A seven-inch propeller with 4-inch pitch is needed for a quadcopter, lifting when it turns anticlockwise seen from above. It gives 24 N at 21,500 rpm for about 0.3 N m. It sits on the 13 mm wide rim of the motor's hub, on a 5 mm shaft whose thread starts 5 mm above that seat and ends at 15 mm; a flanged nut 6 mm high clamps it and must be fully on the thread. The next propeller's axis is 183 mm away at the same height, and the motor's shoulder lies just below the seat, out to 17.3 mm radius. The frame's top plate, 0.5 to 3 mm above the seat, comes within 93 mm of the axis. Pilots hit grass and twigs, from -10 to 40 °C. The yearly need is 4,000, and spares should be cheap.

Spares must be cheap and survive twigs, so it is injection moulded in polycarbonate, which bends before it breaks. Three blades reach 89 mm, which leaves 5 mm to the next disc and 4 mm to the top plate.

Each blade weighs about 2.2 g, centred 40 mm out, so it pulls 0.0022 x 0.040 x 2,251² = 450 N. The root section of about 27 mm² sees 17 MPa on average. Its 8 N of thrust, 55 mm out, would by itself add 8 x 55 / 10 = 44 MPa in bending, and 61 MPa in all would leave nothing against a yield near 62 MPa. But the pull straightens the blade. With a modulus of 2,300 MPa and 15 mm⁴ at the root, the thrust's lever there shrinks to about √(2,300 x 15 / 450) = 9 mm, so the bending is 8 x 9 / 10 = 7 MPa, and the sum about 24 MPa. The blade thins from about 3.3 mm at the hub to 1.25 mm at the tip, and is widest about a third of the way out.

The hub is 13.4 mm across and 7 mm high, so the nut ends 2 mm below the shaft's tip. Its bore is 5.1 mm. Three 1.8 mm pockets, 5 mm deep, core the thick hub. They sit behind the blades, because the ring between the blades carries their pull. The hub's draft is 1.5°, narrowing both downward and upward from a straight band 2 to 5.5 mm above the seat. Either end is 13.3 mm across, which still covers the 13 mm rim. If the hub narrowed upward over its whole height, the lower half of the mould, which forms it below the blades, would catch on a foot up to 0.13 mm a side wider. The band is straight because the parting line crosses it: at the hub a blade's leading edge lies about 5.2 mm above the seat and its trailing edge about 2.6 mm, so both halves of the mould form parts of the band, and draft either way would catch in one of them. It comes free without draft, since polycarbonate shrinks by about 0.6% in the mould: 0.025 mm on the 4.15 mm between bore and band.

The model, in CadQuery:

```python
"""Propeller CCW."""

import math
import cadquery as cq

PROP_HUB_D, PROP_HUB_H, PROP_BORE, BLADES = 13.4, 7, 5.1, 3
BLADE_WALL = 1  # the least wall that fills; the outer blade is no thinner
BLADE_NOSE, BLADE_TAIL = (0.15, 0.5), (0.35, 1)  # round nose and tapered trailing edge: thickness at the parting line, and the run to the least wall
HUB_DRAFT, HUB_POCKET = 1.5, (4.6, 1.8, 5)  # radius, diameter, depth; behind each blade, since the ring between the blades carries their pull
HUB_STRAIGHT = (2, 5.5)  # from, to: the parting line crosses the hub here, and the hub narrows below and above
BLADE = [(3, 5.1, -5.1, 3.9, 2.2, 3.6), (16, 7.8, -6.8, 4.3, 6.4, 2.5), (28, 10.4, -8.2, 4.6, 7.8, 2), (40, 9.9, -8.5, 4.5, 7, 1.8), (52, 8.5, -8, 4.3, 5.2, 1.6),
         (64, 7, -7.2, 4, 3.6, 1.4), (76, 5.4, -6.1, 4, 2.4, 1.3), (84, 4, -5.2, 4, 1.8, 1.25), (88.8, 1.4, -4.4, 3.8, 1.1, 1.25)]
AIRFOIL = [(0.17, 0.8), (0.35, 1), (0.68, 0.62)]  # share of the chord, share of the thickness above the least wall
CAMBER = 0.035


def blade_curve(row, hand, side):
    """From leading to trailing edge of a blade's section: its upper face (side 1), camber line (0) or lower face (-1)."""
    (radius, lead, trail, middle, rise, thick), (nose, nose_run), (tail, tail_run) = row, BLADE_NOSE, BLADE_TAIL
    chord = lead - trail
    stations = [(0, nose), (nose_run / chord, max(BLADE_WALL, 0.55 * thick)), *[(s, BLADE_WALL + (thick - BLADE_WALL) * t) for s, t in AIRFOIL], (1 - tail_run / chord, BLADE_WALL), (1, tail)]
    points = [cq.Vector(radius, hand * (lead - chord * s), middle + rise * (0.5 - s) + CAMBER * chord * 4 * s * (1 - s) + side * t / 2) for s, t in stations]
    return cq.Edge.makeSpline(points, parameters=[s ** (0.6 if side else 1) for s, _ in stations])


hand = 1

sections = []
for row in BLADE:
    upper, lower = blade_curve(row, hand, 1), blade_curve(row, hand, -1)
    sections.append(cq.Wire.assembleEdges([
        upper,
        cq.Edge.makeLine(upper.endPoint(), lower.endPoint()),
        lower,
        cq.Edge.makeLine(lower.startPoint(), upper.startPoint()),
    ]))
blade, lean, (radius, wide, deep) = cq.Solid.makeLoft(sections), PROP_HUB_H * math.tan(math.radians(HUB_DRAFT)), HUB_POCKET
blades = cq.Workplane("XY").polarArray(0, 0, 360, BLADES).eachpoint(blade)

low, high = HUB_STRAIGHT
prop = (
    cq.Workplane("XZ")
    .polyline([
        (0, 0),
        (PROP_HUB_D / 2 - lean * low / PROP_HUB_H, 0),
        (PROP_HUB_D / 2, low),
        (PROP_HUB_D / 2, high),
        (PROP_HUB_D / 2 - lean * (1 - high / PROP_HUB_H), PROP_HUB_H),
        (0, PROP_HUB_H),
    ])
    .close()
    .revolve(360, (0, 0), (0, 1))
    .union(blades)
    .cut(cq.Workplane(obj=cq.Solid.makeCone(PROP_BORE / 2, PROP_BORE / 2 + lean / 2, PROP_HUB_H)))
    .copyWorkplane(cq.Workplane("XY", origin=(0, 0, PROP_HUB_H)))
    .polarArray(radius, 0, 360, BLADES)
    .circle(wide / 2)
    .cutBlind(-deep, taper=HUB_DRAFT)
)

result = prop
```
